We need the top of a small outrunner motor's rotor, which ties the shaft, the magnet ring and the propeller together. Heights are from the motor's mounting face. The propeller sits at 11.4 mm and is held by M2 screws on a 5 mm circle. The shaft is 2.02 mm where it is pressed in, with a collar that stops at 8.9 mm. The steel ring, 18 mm outside and 16.4 mm inside, ends at 8.5 mm; twelve magnets 3 mm wide are glued in it, with their tops at 7.9 mm, and must be evenly spaced. The fixed coils rise to 8.4 mm within a radius of 6.4 mm and need cooling air; their core, 14 mm across, rises to 7.7 mm. It turns at 36,000 rpm with 0.038 N m at peak. Yearly need: 1,200.

Run-out matters most, so the shaft's bore and the spigot for the ring are turned together, in 7075-T6. The spigot has 0.02 mm of play in the ring, for glue.

The hub is 2.5 mm thick, from 8.9 to 11.4 mm. That gives the press fit its length and the propeller screws six turns, and leaves 0.5 mm above the coils.

Six windows let air through and leave spokes 1 mm wide, which thin from about 2.4 mm to 0.9 mm outwards. At peak torque each carries about 0.8 N at its outer end. Even if all the bending fell on the thinnest section, 0.8 N x 3.5 mm / 0.15 mm³ is only 19 MPa. The windows stop at a radius of 7.7 mm, so the spigot keeps a 0.5 mm wall.

Below the spigot, twelve slots 3.05 mm wide and 0.8 mm high form a comb. The magnets slide up into it and space themselves, with no jig.

The part in FreeCAD (millimetres):

```python
"""Bell."""

import FreeCAD as App
import Part
from FreeCAD import Vector

M2 = 2
RING_D, RING_Z, RING_H = 18, 2.9, 5.6
RING_BORE = 16.4  # the wall carries the magnets' flux below the steel's knee
MAGNETS = 12
MAGNET_W = 3
COMB_H, COMB_SLOT, SPIGOT_PLAY = 0.8, MAGNET_W + 0.05, 0.02  # teeth under the bell's spigot space the magnets
SPIGOT_H, RIM_H, RIM_BORE, SEAT_Z, SEAT_D, HUB_T = 0.6, 0.6, 15, 11.4, 8, 2.5
HUB_Z = SEAT_Z - HUB_T
SPOKES, SPOKE_W, WINDOW_R, WINDOW_CORNER = 6, 1, (4.2, 7.7), 0.65
SHAFT_D = 2
SHAFT_LEAD = 0.2
PROP_PCD = 5  # the T-mount standard: 1.5 mm shaft, M2 on a 5 mm circle


def lathe(points):
    """The half section (radius, height) of a round piece."""
    corners = [Vector(r, 0, z) for r, z in points]
    return Part.Face(Part.makePolygon(corners + corners[:1]))


def polar(shape, count):
    """Copies of a shape, evenly spaced around the Z axis."""
    return [shape.rotated(Vector(0, 0, 0), Vector(0, 0, 1), i * 360 / count) for i in range(count)]


RIM_Z = RING_Z + RING_H
BELL_TOP = [(SEAT_D / 2, SEAT_Z), (RING_D / 2 - 0.5, RIM_Z + RIM_H + 0.3), (RING_D / 2, RIM_Z + RIM_H - 0.2), (RING_D / 2, RIM_Z)]
MAGNET_TOP = RIM_Z - SPIGOT_H
COMB_Z = MAGNET_TOP - COMB_H


def bell_windows():
    ring = Part.makeCylinder(WINDOW_R[1], SEAT_Z).cut(Part.makeCylinder(WINDOW_R[0], SEAT_Z))
    spoke = Part.makeBox(RING_D / 2, SPOKE_W, SEAT_Z, Vector(0, -SPOKE_W / 2, 0))
    windows = ring.cut(polar(spoke, SPOKES))
    return [w.makeFillet(WINDOW_CORNER, [e for e in w.Edges if e.BoundBox.ZLength > SEAT_Z / 2])
            for w in windows.Solids]


bore, spigot, lead = SHAFT_D / 2, (RING_BORE - SPIGOT_PLAY) / 2, SHAFT_LEAD
section = lathe([(bore, SEAT_Z), *BELL_TOP, (spigot, RIM_Z), (spigot, COMB_Z + 0.3), (spigot - 0.1, COMB_Z), (RIM_BORE / 2, COMB_Z), (RIM_BORE / 2, HUB_Z),
                 (bore + lead, HUB_Z), (bore, HUB_Z + lead)])
bell = section.revolve(Vector(0, 0, 0), Vector(0, 0, 1), 360)
bell = bell.cut(bell_windows())

slot = Part.makeBox(3, COMB_SLOT, COMB_H, Vector(RING_BORE / 2 - 3 / 2, -COMB_SLOT / 2, COMB_Z))
bell = bell.cut(polar(slot, MAGNETS))

hole = Part.makeCylinder(M2 / 2, SEAT_Z + 1, Vector(PROP_PCD / 2, 0, 0))
bell = bell.cut(polar(hole, 4))

result = bell.removeSplitter()
Part.show(result)
```
